A firefighting robot has a closed housing along its left side, above the track, and this part is the housing's floor; 20 are needed a year. Measured from the housing's front end (x), outward from the hull's side (y) and up from the floor's underside (z), the housing is 1,750 mm long and its 2 mm cover hangs with its inner face at y 428, held by M6 screws at z 20 and x 30, 445, 880, 1310 and 1720 in a tapped 22 × 6 mm strip, which is welded on behind the floor's edge with its outer face at y 425, while upright ribs stand on the floor at x 0, 860 and 1747. The floor is welded to the hull's side and to the ribs. The floor carries a 12 kg pump on M6 screws at x 160 and 460, y 185 and 315, and a 4.5 kg valve at x 1535 and 1675, y 170 and 250, whose hose clamps must be reached by hand from below, around x 1610, y 80; the track throws up mud and water.

The floor has to carry two light units, back the cover's lower edge and let a hand through. One sheet of 3 mm mild steel does this, laser cut, folded once and painted.

The outer edge turns up to z 36. This lip gives the cover's screws something to pass through, and it is the beam between the ribs. The pump puts about 69 N on that edge; over the 860 mm bay that is 14.8 N m, and a 3 × 36 mm upright strip has 648 mm³, so it sees 23 MPa. A flat edge would leave the cover's screws no seat.

All screw holes are 6.6 mm, clearance for M6. The hand hole is 130 mm across, 15 mm clear of the hull's side, and is closed by a rubber plug against spray.

The part in CadQuery (millimetres):

```python
"""Near side tray: the left housing's floor, in the robot's coordinates.

The brief's datum lies at (-460, -470, 566), and its y, outward from the hull, runs toward -y here.
"""

import cadquery as cq

SIDES = -1, 1
CLEAR = {6: 6.6}  # ISO 273 clearance holes
BEND_R = {3: 4}  # inside radius for each thickness
HULL_Y = 470
BOX_X, BOX_Y, BOX_Z, COVER_T, TRAY_T = (-460, 1290), 900, 566, 2, 3  # side housings
TRAY_Z, TRAY_LIP_Z = BOX_Z + TRAY_T, BOX_Z + 36
HAND_HOLE = (1150, -550)
BOX_SCREW_XS, BOX_SCREW_Z = (-430, -15, 420, 850, 1260), 586
FOOT_OUT = 10
CASES = {"Foam pump": (280, 150, 150), "Fill valve": (120, 100, 170)}
GROMMETS = {"Tray plug": (130, 130, 65, TRAY_T)}  # the hole's width, height and corner radius, and the sheet's thickness
CASE_PLACES = {"Foam pump": (-150, -720), "Fill valve": (1145, -680)}


def grid(a, b):
    return [(i * a / 2, j * b / 2) for i in SIDES for j in SIDES]


def case_feet(name):
    length, width, _ = CASES[name]
    return grid(length + 2 * FOOT_OUT, width - 2 * FOOT_OUT)


def case_screws(*names):
    return [(CASE_PLACES[name][0] + x, CASE_PLACES[name][1] + y) for name in names for x, y in case_feet(name)]


edge = -(BOX_Y - COVER_T)
mid_x = sum(BOX_X) / 2

# The folded sheet: a floor with a lip along its outer edge
tray = (
    cq.Workplane("YZ", origin=(BOX_X[0], 0, 0))
    .polyline([
        (-HULL_Y, BOX_Z), (edge, BOX_Z), (edge, TRAY_LIP_Z),
        (edge + TRAY_T, TRAY_LIP_Z), (edge + TRAY_T, TRAY_Z), (-HULL_Y, TRAY_Z),
    ])
    .close()
    .extrude(BOX_X[1] - BOX_X[0])
    .edges(cq.selectors.NearestToPointSelector((mid_x, edge + TRAY_T, TRAY_Z)))
    .fillet(BEND_R[TRAY_T])
    .edges(cq.selectors.NearestToPointSelector((mid_x, edge, BOX_Z)))
    .fillet(BEND_R[TRAY_T] + TRAY_T)
)

# Cover screws through the lip
lip_holes = (
    cq.Workplane("XZ", origin=(0, edge + 2 * TRAY_T, 0))
    .pushPoints([(x, BOX_SCREW_Z) for x in BOX_SCREW_XS])
    .circle(CLEAR[6] / 2)
    .extrude(3 * TRAY_T)
)

# Case screws and the hand hole through the floor
floor_holes = (
    cq.Workplane("XY", origin=(0, 0, BOX_Z - TRAY_T))
    .pushPoints(case_screws("Foam pump", "Fill valve"))
    .circle(CLEAR[6] / 2)
    .extrude(3 * TRAY_T)
)
hand_hole = (
    cq.Workplane("XY", origin=(0, 0, BOX_Z - TRAY_T))
    .center(*HAND_HOLE)
    .circle(GROMMETS["Tray plug"][0] / 2)
    .extrude(3 * TRAY_T)
)

result = tray.cut(lip_holes).cut(floor_holes).cut(hand_hole)
```
